The electrical units of a robot exhibit share one mounting plate inside its base. It fixes to the inner faces of two 20 mm square posts, which have M5 threads 110 mm to each side of the middle, 40 and 420 mm above the base's underside; the floor ends at 12 mm and a deck begins at 457 mm. It carries a power supply (97 by 129 mm, screws 141 mm apart in height), a capacitor buffer (64 by 124 mm, 136 mm), a computer (90 by 120 mm, 132 mm) and a safety relay (22.5 by 99 mm) on a rail with two screws 25 mm apart. All take M4 screws from the front, through lugs 3 mm thick or the 1 mm rail. Together they weigh about 2 kg. Opposite, on a plate of its own, a valve terminal is already in place: it reaches 75 mm to each side of the middle, and its front is 105 mm from this plate's front. Each of the ten plates a year is lowered in loaded, before the deck goes on.

A flat sheet is enough for 2 kg, so I laser-cut 5052 and tap it in a jig. At 240 by 420 mm it reaches the outer edges of both posts, and from 20 to 440 mm in height it clears floor and deck. Four 5.5 mm holes take the post screws.

The sheet is 5 mm thick for its threads: an M4 then has seven turns, without nuts behind the plate. An M4 × 8 through a 3 mm lug, or an M4 × 6 through the rail, ends flush with the back.

Supply and buffer stand side by side at the bottom, since their 161 mm fit between the posts' inner faces, 200 mm apart. Computer and relay go above. With its rail the relay is 119 mm deep and reaches 14 mm past the valve terminal's front, so it stands to the side of the terminal. With its middle 87.5 mm out, as drawn, it clears the terminal by only 1.25 mm; the fitter therefore pushes it to the outer end of its rail, 104 mm from the middle, which makes that 6.5 mm. Some 64 mm stay free between the rows for leads. The fitter wires the units to each other on the bench.

CAD program (FreeCAD, mm):

```python
"""Supply plate, lying on its back. Its x and y are the units' y and z: across from the middle between the posts, and up from the base's underside.
The units stand on the face at z = 5."""

import FreeCAD as App
import Part
from FreeCAD import Vector

POST = 20
POST_AT = 110
RACK_T, RACK_Z, RACK_SCREW_Z = 5, (20, 440), (40, 420)  # plates for the equipment
# Units on the left plate: y, z, height
SUPPLY = (45, 110, 129)
COMPUTER = (-25, 330, 120)
BUFFER = (-55, 120, 124)
RELAY = (87.5, 330, 99)
LUG_L = 12
RAIL_SCREW_Y = (65, 90)


def unit_screws(unit):
    """y and z of the screws that hold a unit, or the relay's rail, on its plate."""
    y, z, height = unit
    if unit == RELAY:
        return [(screw_y, z) for screw_y in RAIL_SCREW_Y]
    return [(y, z + s * (height + LUG_L) / 2) for s in (1, -1)]


SIDES = (1, -1)

# Seen from the front, where the units stand.
width = 2 * POST_AT + POST
plate = Part.makeBox(width, RACK_Z[1] - RACK_Z[0], RACK_T, Vector(-width / 2, RACK_Z[0], 0))
corners = [e for e in plate.Edges if e.BoundBox.ZLength > RACK_T / 2]
plate = plate.makeFillet(3, corners)

holes = [Part.makeCylinder(5.5 / 2, RACK_T + 2, Vector(s * POST_AT, z, -1)) for s in SIDES for z in RACK_SCREW_Z]
holes += [
    Part.makeCylinder(4 / 2, RACK_T + 2, Vector(y, z, -1))
    for unit in (SUPPLY, COMPUTER, BUFFER, RELAY)
    for y, z in unit_screws(unit)
]

result = plate.cut(holes)
Part.show(result)
```
